Between lid and bottom of a small servo, this case part holds motor, angle sensor and gear pins. Datum: the output axis, 5 mm below the upper seam and 15 above the lower; x toward the motor. The case is 40.5 x 20 mm from x = -10, with 2 mm screws: at (-8, ±8) they pass through into the lid, at (28.5, ±8) they cut their thread in this part, from both ends. An 8 x 2.5 mm bearing sits at z = 1.5 to 4, over a 13 mm sensor topped at z = 0.7, with a 6.8 mm nose above that and an ear screwed on at (8.6, -5.5), its upper face at z = -3.3. The 17 mm motor at x = 19.75 has its face at z = 1.8, a 6 mm boss that centres it, and a pinion up to 5.4. Pins of 1.5 mm stand at x = 10.75, through a wheel whose underside is at 4.35, and directly over the pinion, inside a gear bell 9.6 mm wide and closed at 9.35. A flat lead with its grommet leaves at x = 4 on the -y side, through 5.4 x 3.6 mm, open at the lower seam. Bearing and first pin each see up to 50 N. 160,000 yearly.

The awkward pin is the second: it stands on the motor's own axis, where the pinion turns. A hood solves that. Its back wall rises beyond the pinion, and its roof, from z = 5.6 to 9.3, passes over with 0.2 mm to spare and grips the pin over 3 mm. The open side lets the first wheel slide in to mesh.

Glass-filled nylon is stiff enough for the seats, and moulding places bearing, pins and motor from one tool. Pin holes are 0.015 mm tight, the bearing's seat 0.04 mm.

A deck from z = 1.8 to 4 parts the gears from the motor and sensor. Below it the walls are 1.1 mm, which leaves the 17 mm motor room in a 20 mm case; the label fields thin them to 0.8 mm. The long screw holes narrow toward their middle, so cores draw from both ends. Two slides form the lead's notch and the shallow label fields on the broad sides.

The part in build123d (millimetres):

```python
"""Right lead middle."""

import math
from functools import cache
from build123d import *

PILOT = 1.6
CASE_NEAR, CASE_FAR, CASE_HALF, CASE_R = 10, 30.5, 10, 1.5
LID_SEAM, BOTTOM_SEAM = 5, -15
CASE_WALL = 1.1
CASE_DRAFT = 0.6
PILLAR = 4.2  # corner that a case screw runs in
SCREW_Y = 8
NEAR_X = -8
FAR_X = 28.5
SCREW_BORE, BORE_DRAFT = 2.1, 0.55  # the two through holes at their narrow end, and the draft of all four
WAIST = (LID_SEAM + BOTTOM_SEAM) / 2
LABEL_X, LABEL_Z, LABEL_DEPTH = (-6, 27), (-8.6, 3.4), 0.25
LEAD_X = 4
LEAD_W = 5.4
LEAD_H = 3.6
DECK_LOW, DECK = 1.8, 4
HOOD_LOW, HOOD_TOP, HOOD_D = 5.6, 9.3, 8.8  # carries the second pin over the motor's pinion
STAGES = [(0.3, 10, 50), (0.3, 12, 48), (0.4, 10, 35), (0.5, 10, 33)]  # module, pinion's and wheel's teeth, from the motor on: 231 to 1
WHEEL_Z = [(4.35, 5.35), (5.6, 7.1), (13.1, 16.1), (7.4, 12.9)]  # root stress at stall: 22, 47, 53 and 61 MPa; a third of that in steady use
THRUST_D, THRUST_GAP = 4, 0.05  # the gears' thrust faces, and the grease under each
PIN_X = STAGES[3][0] * sum(STAGES[3][1:]) / 2  # the moulds are corrected until the pins stand within 0.03; gears and pins are greased
MOTOR_X = PIN_X + STAGES[0][0] * sum(STAGES[0][1:]) / 2
PIN_D = 1.5
PIN_TOP = 17.8
PIN_LENGTHS = (15.5, 11.5)
SEAT_GRIP = 0.04
PIN_GRIP = 0.015
MOTOR_BOSS = 6
LOWER_BEARING, LOWER_BEARING_Z = (5, 8, 2.5), 1.5
POT_TOP = 0.7
POT_H = 5
POT_NOSE = 6.8
POT_SCREW = (8.6, -5.5)


def outline(corners):
    """A face through corners (x, y) or (x, y, radius), looking up."""
    points, ends = [Vector(c[:2]) for c in corners], []
    for before, here, after, corner in zip(points[-1:] + points[:-1], points, points[1:] + points[:1], corners):
        u, v, radius = (before - here).normalized(), (after - here).normalized(), (*corner, 0)[2]
        half = math.radians(u.get_angle(v)) / 2
        back = radius / math.tan(half)
        ends.append((here + u * back, here + (u + v).normalized() * (radius / math.sin(half) - radius), here + v * back))
    edges = []
    for (start, crown, end), following in zip(ends, ends[1:] + ends[:1]):
        if (end - start).length > 1e-6:
            edges.append(Edge.make_three_point_arc(start, crown, end))
        if (following[0] - end).length > 1e-6:
            edges.append(Edge.make_line(end, following[0]))
    face = Face(Wire(edges))
    return face if face.normal_at().Z > 0 else -face


def both_x(half):
    """Corners on the right, from the bottom up, and their mirror image."""
    return [*half, *[(-x, *rest) for x, *rest in half[::-1] if x]]


def both_y(half):
    """Corners below the x axis, from left to right, and their mirror image."""
    return [*half, *[(x, -y, *rest) for x, y, *rest in half[::-1] if y]]


def moved_in(corners, amounts):
    """The counter-clockwise outline with each edge moved inward by its amount."""
    amounts = amounts if isinstance(amounts, list) else [amounts] * len(corners)
    normals = [Vector(a[1] - b[1], b[0] - a[0]).normalized() for a, b in zip(corners, corners[1:] + corners[:1])]
    moved = []
    for k, (x, y, *radius) in enumerate(corners):
        n, m, a, b = normals[k - 1], normals[k], amounts[k - 1], amounts[k]
        turn = n.cross(m).Z
        moved.append((x + (a * m.Y - b * n.Y) / turn, y + (b * n.X - a * m.X) / turn, *[r - math.copysign(1, turn) * a for r in radius]))
    return moved


def drafted(corners, leans, low, high, at=0, inset=0):
    """A solid from z = low to high that has the outline at z = at; its sides lean in by leans (degrees), inset inside their place."""
    leans = [math.radians(a) for a in (leans if isinstance(leans, list) else [leans] * len(corners))]
    with BuildPart() as body:
        loft([Plane.XY.offset(z) * outline(moved_in(corners, [inset / math.cos(a) + (z - at) * math.tan(a) for a in leans])) for z in (low, high)], ruled=True)
    return body.part


def posts(places, d, low, high, lean=0):
    """Round posts or cores along z, d across at z = low, leaning in toward z = high."""
    planes = [Plane((x, y, low), z_dir=(0, 0, high - low)) for x, y in places]
    height = abs(high - low)
    return [Solid.make_cone(d / 2, d / 2 - height * math.tan(math.radians(lean)), height, p) if lean else Solid.make_cylinder(d / 2, height, p) for p in planes]


def lead_in(d, z, into, size=0.3, at=(0, 0)):
    """The chamfer at the mouth of a bore, which runs from that z up (into 1) or down."""
    return Solid.make_cone(d / 2 + size, d / 2 - 0.3, size + 0.3, Plane((*at, z), z_dir=(0, 0, into)))


AXIS = [(0, 0)]
NEAR_SCREWS = [(NEAR_X, -SCREW_Y), (NEAR_X, SCREW_Y)]
FAR_SCREWS = [(FAR_X, -SCREW_Y), (FAR_X, SCREW_Y)]
GEAR_PINS = [(PIN_X, 0), (MOTOR_X, 0)]
CASE_OUTLINE = both_y([(-CASE_NEAR, -CASE_HALF, CASE_R), (CASE_FAR, -CASE_HALF, CASE_R)])
CASE_ROOM = both_y([(CASE_WALL - CASE_NEAR, PILLAR - CASE_HALF, 0.6), (PILLAR - CASE_NEAR, PILLAR - CASE_HALF, 1.6), (PILLAR - CASE_NEAR, CASE_WALL - CASE_HALF, 0.6),
                    (CASE_FAR - PILLAR, CASE_WALL - CASE_HALF, 0.6), (CASE_FAR - PILLAR, PILLAR - CASE_HALF, 1.6), (CASE_FAR - CASE_WALL, PILLAR - CASE_HALF, 0.6)])


def label_recess(side, reach=1):
    """The shallow field on a broad side, reaching out beyond the case."""
    face = CASE_HALF - (sum(LABEL_Z) / 2 - BOTTOM_SEAM) * math.tan(math.radians(CASE_DRAFT))
    with BuildPart() as recess:
        with BuildSketch(Plane((sum(LABEL_X) / 2, side * (face - LABEL_DEPTH), sum(LABEL_Z) / 2), x_dir=(1, 0, 0), z_dir=(0, side, 0))):
            RectangleRounded(LABEL_X[1] - LABEL_X[0], LABEL_Z[1] - LABEL_Z[0], 1)
        extrude(amount=reach)
    return recess.part


def lead_notch(side, reach=1):
    near, far = sorted((0, side * (CASE_HALF + reach)))
    return drafted([(LEAD_X + x, y) for x, y in both_x([(LEAD_W / 2, near), (LEAD_W / 2, far)])], 2, BOTTOM_SEAM - 1, BOTTOM_SEAM + LEAD_H, BOTTOM_SEAM)


def blank_outline(side, reach=1):
    """A groove round the place of the notch on the side that has no lead."""
    width, height, groove = LEAD_W / 2 + 0.4, BOTTOM_SEAM + LEAD_H + 0.8, 0.6
    with BuildPart() as mark:
        with BuildSketch(Plane((LEAD_X, side * (CASE_HALF - LABEL_DEPTH), 0), x_dir=(-side, 0, 0), z_dir=(0, side, 0))):
            add(outline(both_x([(width + groove, BOTTOM_SEAM), (width + groove, height + groove, 1.2)])))
            add(outline(both_x([(width, BOTTOM_SEAM), (width, height, 0.6)])), mode=Mode.SUBTRACT)
        extrude(amount=reach)
    return mark.part


def servo_middle(lead_side):
    lip_top, (_, bearing_d, _) = LID_SEAM + 0.8, LOWER_BEARING
    lip_room = both_y([(-8, -5), (-5, -5), (-5, -8), (25.5, -8), (25.5, -5), (28.5, -5)])
    with BuildPart() as middle:
        add(drafted(CASE_OUTLINE, CASE_DRAFT, BOTTOM_SEAM, LID_SEAM, BOTTOM_SEAM))
        extrude(Plane.XY.offset(LID_SEAM) * outline(moved_in(CASE_ROOM, 0.05)), lip_top - LID_SEAM)  # lip under the lid
        extrude(Plane.XY.offset(DECK) * outline(lip_room), lip_top - DECK, mode=Mode.SUBTRACT)
        add(drafted(CASE_ROOM, CASE_DRAFT, BOTTOM_SEAM, DECK_LOW, BOTTOM_SEAM), mode=Mode.SUBTRACT)
        add(posts(AXIS, bearing_d + 2.4, POT_TOP, DECK_LOW))  # bearing seat
        add(posts([POT_SCREW], 4, DECK_LOW, POT_TOP - POT_H + 1, 1))
        # the hood: a back wall beyond the motor's pinion, and a roof for the second pin
        add(posts(GEAR_PINS[1:], HOOD_D, DECK, HOOD_TOP, 1)[0] & drafted(both_y([(MOTOR_X - 1, -HOOD_D), (CASE_FAR, -HOOD_D)]), 1, DECK, HOOD_TOP, DECK))
        add(posts(GEAR_PINS[:1], THRUST_D, DECK, WHEEL_Z[0][0] - THRUST_GAP))
        add(posts(GEAR_PINS[1:], MOTOR_BOSS, HOOD_LOW, HOOD_TOP, 1))
        add(posts(GEAR_PINS[1:], MOTOR_BOSS + 0.02, DECK_LOW, HOOD_LOW, 0.6), mode=Mode.SUBTRACT)
        add(posts(AXIS, bearing_d - SEAT_GRIP, LOWER_BEARING_Z, DECK), mode=Mode.SUBTRACT)
        add(Solid.make_cone(bearing_d / 2 - 0.1, bearing_d / 2 + 0.2, 0.4, Plane.XY.offset(DECK - 0.4)), mode=Mode.SUBTRACT)  # lead-in
        add(posts(AXIS, POT_NOSE + 0.05, POT_TOP, LOWER_BEARING_Z), mode=Mode.SUBTRACT)
        for pin, length, mouth in zip(GEAR_PINS, PIN_LENGTHS, (WHEEL_Z[0][0] - THRUST_GAP, HOOD_TOP)):
            add([*posts([pin], PIN_D - PIN_GRIP, PIN_TOP - length, mouth), lead_in(PIN_D - PIN_GRIP, mouth, -1, 0.15, pin)], mode=Mode.SUBTRACT)
        add(posts([POT_SCREW], PILOT, POT_TOP - POT_H, DECK_LOW), mode=Mode.SUBTRACT)
        for seam in (BOTTOM_SEAM, LID_SEAM):  # each hole narrows to its middle
            add(posts(NEAR_SCREWS, SCREW_BORE, WAIST, seam, -BORE_DRAFT) + posts(FAR_SCREWS, PILOT + 0.1, seam, WAIST, BORE_DRAFT), mode=Mode.SUBTRACT)
        add([label_recess(1), label_recess(-1), lead_notch(lead_side), blank_outline(-lead_side)], mode=Mode.SUBTRACT)
    return middle.part


@cache
def make_right_lead_middle():
    return servo_middle(-1)


result = make_right_lead_middle()
```
